Limit the sideways roll of a prosthetic leg to about 5 degrees, quietly. One stop goes on each side.

Taking the roll axis as datum, with y to the side and z up, in mm: the stop stands on a flat aluminium shoulder at z 2.8, which is 7.5 long fore and aft and flat from y 12 to 27.4. It has an M3 thread, 6 deep, in its middle at y 19.7. Above hangs the flat underside of an aluminium housing at z 11.3, whose outer edge is at y 24. That edge comes down as the leg rolls. Ahead of the shoulder, the block that holds a rubber roll pad moves with the leg, which has 0.1 of play fore and aft. The block's rear face is 0.5 ahead of the shoulder's front edge, from y 24.5 to 28 and z -7.5 to 7.5.

With the whole wearer on the sole's edge, the stop takes about 1.4 kN. Once the leg is off, it must be replaceable with a hand key. Outdoors, 24 a year.

At 5 degrees the housing's edge drops to 11.3 cos 5 - 24 sin 5 = 9.2 mm above the roll axis. A block 6.3 mm high on the shoulder reaches 9.1 mm, so contact comes just past 5 degrees.

I mill it from acetal: it lands more quietly than metal on metal and does not rust. The edge may mark it under 1.4 kN, which is to be tested. The marked piece is then the cheap one and not the housing.

In plan it is 7.5 x 15.4 mm, from y 12 to 27.4, so the edge at y 24 lands well inside it. It is flush with the shoulder at front and rear. At the front that leaves a gap of 0.5 mm to the pad's block, of which the leg's play takes 0.1 mm. A stop 8.5 mm long would hang 0.5 mm over the shoulder at each end and leave no gap, and the play would make the two rub. The 7.5 mm leave 0.25 mm of acetal beside the countersink. A single M3 countersunk screw holds it. The head sinks into a 7 mm countersink, out of the housing's way. The block is symmetrical, so one piece fits either side.

The model, in build123d:

```python
"""Roll stop. Its origin is the middle of its underside, 19.7 to the side of the roll axis and 2.8 above it, with z up.
REAR_SHOULDER and STOP_TOP are heights over the ankle's axis, which lies 47.7 below the roll axis."""

from collections import namedtuple
from math import radians, tan
from build123d import *

BRACKET_X = (-28.3, 21)
BRACKET_HALF = 28
WALL_X = (-20, 13.5)
REAR_SHOULDER = 50.5
REAR_INSET = 0.6
STOP_Y, STOP_TOP = (12, BRACKET_HALF - REAR_INSET), 56.8
DOWN = (0, 0, -1)


def outline(plane, *corners):
    """A polygon of corners (u, v) or (u, v, radius)."""
    with BuildSketch(plane) as sketch:
        Polygon(*[c[:2] for c in corners], align=None)
        for u, v, r in (c for c in corners if len(c) == 3):
            fillet(sketch.vertices().sort_by_distance((u, v, 0))[0], r)
    return sketch.sketch


def turned(*profile):
    """A body of revolution about z through (r, z)."""
    with BuildPart() as part:
        revolve(outline(Plane.XZ, *profile), Axis.Z)
    return part.part


def along(at, way):
    """The place that stands a piece's z axis at a point, along a direction."""
    return Location(Plane(at, z_dir=way))


Bore = namedtuple("Bore", "at way d depth blind fit sink thread pitch threaded", defaults=(False, False, 0, 0, 0, 0))


def cut_bores(bores):
    """Drills the holes in the piece that is being built."""
    for b in bores:
        r, mouth = b.d / 2, max(b.thread, b.d) / 2
        start = [(b.sink / 2, 0), (mouth, b.sink / 2 - mouth)] if b.sink else [(mouth, 0)]
        thread = [(mouth, b.threaded)] + [(r, b.threaded)] * b.blind if b.thread else []
        end = [(r, b.depth), (0, b.depth + r / tan(radians(70)))] if b.blind else [(r, b.depth)] * (not b.thread) + [(0, b.depth)]
        add(along(b.at, b.way) * turned((0, 0), *start, *thread, *end), mode=Mode.SUBTRACT)


def pad(length, width, thickness, radius, hole=0):
    with BuildPart() as part:
        with BuildSketch():
            RectangleRounded(length, width, radius)
            if hole:
                Circle(hole / 2, mode=Mode.SUBTRACT)
        extrude(amount=thickness)
    return part.part


STOP_H = STOP_TOP - REAR_SHOULDER
STOP_BORE = Bore((0, 0, STOP_H), DOWN, 3.4, STOP_H, sink=7)

with BuildPart() as part:
    add(pad(BRACKET_X[1] - WALL_X[1], STOP_Y[1] - STOP_Y[0], STOP_H, 0.8))  # flush with the shoulder, clear of the pad's block
    cut_bores([STOP_BORE])

result = part.part
```
